On top of a truck's Ø76 mast sits an enclosure where sensor cables meet before going down the tube. It also carries the sensors. Positions are from the mast axis, x forward, heights from the mast's top.

- A lid on top holds a lidar with a 98 × 98 mm foot, centred on the axis. The lidar's cables enter through the lid beside it, between y = -57 and -69.
- A floor plate closes the bottom and is screwed to the mast from inside. It sits within the walls and is welded to them, and two long screws through the lid hold the lid down to it.
- On the front, a bracket with lamp and camera, 0.5 kg together, is held by two M4 screws at y = ±24, height 28.5. A cable way is needed between them.
- On the left side, a buzzer for a 22 mm panel cut-out, with a body 32 mm deep.
- Indoors, within reach of people's hands during service.
- 300 a year.

A ring cut from rectangular tube gives four walls with round corners in one piece, so there is nothing to fold or weld at the edges. The section is 116 × 160 mm with 4 mm walls in S235, sawn 56 mm long, then drilled, tapped and tumbled. This is not a stock size, so the tube must be made to order, and that fails on quantity: 300 a year take about 17 m, under 0.3 t, where a mill asks for several tonnes. The same ring must instead be folded from 4 mm sheet as two channels with 4 mm inner radii, and welded from outside along two seams in the 116 mm walls, 30 mm behind the axis and so clear of the buzzer.

The 116 mm side leaves 9 mm ahead of the lidar's foot and behind it. The 160 mm side is longer because the lidar's cables come down beside it: the inner wall is at 76 mm, outside the cable entry at 69.

The 4 mm wall takes the bracket's M4 screws in threads one diameter long. Between them an 18 mm hole passes a cable. The left wall has a 22.3 mm hole at half height for the buzzer, and 152 mm of inner width leaves room behind it for its nut and the cables.

The part in CadQuery (millimetres):

```python
"""Head box."""

import cadquery as cq

SIDES = (-1, 1)
PANEL_HOLE = 22.3  # IEC 60947-5-1 cut-out
MAST_TOP = 1720
BOX_SIZE = (116, 160, 56)
BOX_T = 4
BOX_R = 8
BRACKET_Z = (1725, 1772)

BRACKET_SCREWS = [(s * 24, sum(BRACKET_Z) / 2) for s in SIDES]
BOX_MIDDLE = MAST_TOP + BOX_SIZE[2] / 2

part = (
    cq.Workplane("XY")
    .box(*BOX_SIZE, centered=(True, True, False))
    .edges("|Z")
    .fillet(BOX_R)
    .faces("|Z")
    .shell(-BOX_T)
)

screw_holes = (
    cq.Workplane("YZ")
    .pushPoints([(y, z - MAST_TOP) for y, z in BRACKET_SCREWS])
    .circle(4 / 2)
    .extrude(BOX_SIZE[0])
)
cable_hole = (
    cq.Workplane("YZ")
    .center(0, BRACKET_SCREWS[0][1] - MAST_TOP)
    .circle(18 / 2)
    .extrude(BOX_SIZE[0])
)
panel_hole = (
    cq.Workplane("XZ")
    .center(0, BOX_MIDDLE - MAST_TOP)
    .circle(PANEL_HOLE / 2)
    .extrude(-BOX_SIZE[1])
)

result = part.cut(screw_holes).cut(cable_hole).cut(panel_hole)
```
